On a small toy car, each wheel is pressed on its axle and glued to a flange behind it. A retainer outside it stops the wheel from creeping off if the glue fails. There are four to a car; order 800 a year.

- Datum: the wheel's outer face.
- The axle stands out 4 mm from it, 2 mm across, with a 0.3 mm chamfer at the tip. The first 2.5 mm are knurled to about 2.15 mm.
- The piece turns with the axle and lies against the wheel.
- It is fitted last, from outside.
- Children's fingers reach it, so it must have no sharp outer edge.

Friction on the knurl is all the holding this needs, so the collar is a plain ring pressed on. Acetal is tough enough to stretch over the crests without cracking, and it turns quickly from bar.

It is 2.5 mm long, the same as the knurled length outside the wheel, so the whole bore grips. The bore is 1.98 mm, just tight on the rod itself, and the knurl adds the rest. With 4 mm outside, the wall is 1 mm.

The outer rim is rounded at 0.8 mm for fingers. The other end stays flat to lie against the wheel. The bore has no countersink, since the axle's own chamfer leads it in.

The model, in CadQuery:

```python
"""Collar."""

import cadquery as cq

IN = 25.4
HUB_BORE = 5 / 64 * IN  # every pressed plastic bore: under 1% tight on the rod, so that the knurl's crests do the gripping
COLLAR_D = 4
COLLAR_L = 2.5
COLLAR_EDGE = 0.8

collar = (
    cq.Workplane("XY")
    .circle(COLLAR_D / 2)
    .extrude(COLLAR_L)
    .faces(">Z")
    .edges()
    .fillet(COLLAR_EDGE)
    .faces(">Z")
    .workplane()
    .hole(HUB_BORE)
)

result = collar
```
